The lifting plate of a scribing head, 40 a year. Datum: the carriage's centre; x across, y up, plate at its rest height. Its back bolts to four guide blocks, 20 x 29 mm, centred at x = ±38, y = -10 and 22, each with four M3 threads on 15 x 10. A screw nut's block takes two M3 at x = ±14, y = -7.

In front it carries a 9 mm wide rail, 55 long, on M3 screws at x = 0, y = -67, -47 and -27, and an air cylinder on two M3 at x = ±8.5, y = 19.

After 9 mm of lift its top edge must meet two 8 mm pins centred at x = ±26, y = 50. A sensor behind the plate, 10 across, centred at x = -62, y = 39, must be fully covered 2 mm earlier. Stay within x = ±70. A jam can put 200 N on the wheel, 20 mm in front of the plate.

The plate moves with every stroke, so I choose 6061 and leave metal only where something mounts. It is 10 mm thick and weighs about a quarter of a kilogram.

The middle is 104 wide and just covers the guide blocks. Below it a tongue 36 wide runs down to y = -77 to carry the rail. At the top the plate widens to 136, so that its left ear passes over the sensor; the right ear keeps it symmetrical. The top edge is at y = 37, which touches the pins at 9 mm of lift and covers the sensor at 7.

A jam makes 200 N x 25 mm = 5 N m about the plate's middle. Even if the tongue took all of it, at a screw hole that is about 9 MPa. The M3 heads facing forward are sunk 4.5 mm. The plate is milled from a block in the vise, then anodised.

The model, in build123d:

```python
"""Z plate."""

from build123d import *

X = Vector(1, 0, 0)
Z = Vector(0, 0, 1)
DOWN = (Align.CENTER, Align.CENTER, Align.MAX)
SIDES = (-1, 1)
CLEAR = {2: 2.4, 3: 3.4, 4: 4.5, 5: 5.5, 6: 6.6, 8: 9, 10: 11, 12: 13.5, 16: 17.5}
SINK = {3: 6.5, 4: 7.8, 5: 9.5, 6: 11}
GUIDE = {20: dict(w=20, h=17.5, pitch=60, m=5, hole=6, head=9.5, sink=8.5, top=30, gap=4.6, bw=44, bl=77.5, steel=50.5, holes=(36, 32), deep=6),
         15: dict(w=15, h=15, pitch=60, m=4, hole=4.5, head=7.5, sink=5.3, top=28, gap=4.3, bw=34, bl=61.4, steel=39.4, holes=(26, 26), deep=5),
         9: dict(w=9, h=6.5, pitch=20, m=3, hole=3.5, head=6, sink=3.5, top=10, gap=2, bw=20, bl=29, steel=19, holes=(10, 15), deep=3)}
Z_RAIL_X = 38
Z_BLOCKS = (-10, 22)
Z_NUT = -13
Z_BLOCK_SCREWS = 28
Z_NUT_H = 12
Z_PLATE_T = 10
Z_PLATE_Y = (-77, 37)
LOAD_RAIL = 55
LOAD_RAIL_Y = -47
CYLINDER_Y = -5
CYLINDER_SCREWS = 17
CYLINDER_SCREW_Y = 24


def at(origin, z=Z, x=None):
    """A place: its origin, and where its z and x point."""
    return Plane(Vector(origin), x_dir=x or (X if abs(Vector(z).X) < 0.5 else None), z_dir=z).location


def grid(a, b, z=0, centres=((0, 0),)):
    """The corners of a rectangle a x b about each centre; a pair, if a or b is 0."""
    return [(cx + x, cy + y, z) for cx, cy in centres for x in sorted({-a / 2, a / 2}) for y in sorted({-b / 2, b / 2})]


def holes(points, way, d, depth):
    """Holes into a face that looks along way."""
    with Locations(*[at(p, way) for p in points]):
        Cylinder(d / 2, depth, align=DOWN, mode=Mode.SUBTRACT)


def counterbored(points, way, m, through, sink, series=CLEAR):
    holes(points, way, series[m], through)
    holes(points, way, SINK[m], sink)


def outline(points, plane=Plane.XY):
    """A polygon, counter-clockwise or not; a third number rounds that corner."""
    turn = sum(a[0] * b[1] - b[0] * a[1] for a, b in zip(points, [*points[1:], points[0]]))
    with BuildSketch(plane) as sketch:
        Polygon(*[p[:2] for p in (points if turn > 0 else points[::-1])], align=None)
        for p in points:
            if len(p) > 2:
                fillet(sketch.vertices().sort_by_distance((p[0], p[1], 0))[0], p[2])
    return sketch.sketch


def rail_holes(size, length):
    count = int((length - 10) // GUIDE[size]["pitch"]) + 1
    return [(k - (count - 1) / 2) * GUIDE[size]["pitch"] for k in range(count)]


Z_BLOCK_CENTRES = [(s * Z_RAIL_X, y) for s in SIDES for y in Z_BLOCKS]

t, (low, high) = Z_PLATE_T, Z_PLATE_Y
half = [(18, low, 3), (18, -28, 8), (52, -28, 3), (52, 14, 8), (68, 24, 3), (68, high, 3)]
with BuildPart() as plate:
    extrude(outline(half + [(-x, y, r) for x, y, r in half[::-1]]), t)
    counterbored(grid(*GUIDE[9]["holes"][::-1], t, Z_BLOCK_CENTRES) + grid(Z_BLOCK_SCREWS, 0, t, [(0, Z_NUT + Z_NUT_H / 2)]), Z, 3, t, 4.5)
    holes([(0, LOAD_RAIL_Y + y, t) for y in rail_holes(9, LOAD_RAIL)] + grid(CYLINDER_SCREWS, 0, t, [(0, CYLINDER_Y + CYLINDER_SCREW_Y)]), Z, 3, t)

result = plate.part
```
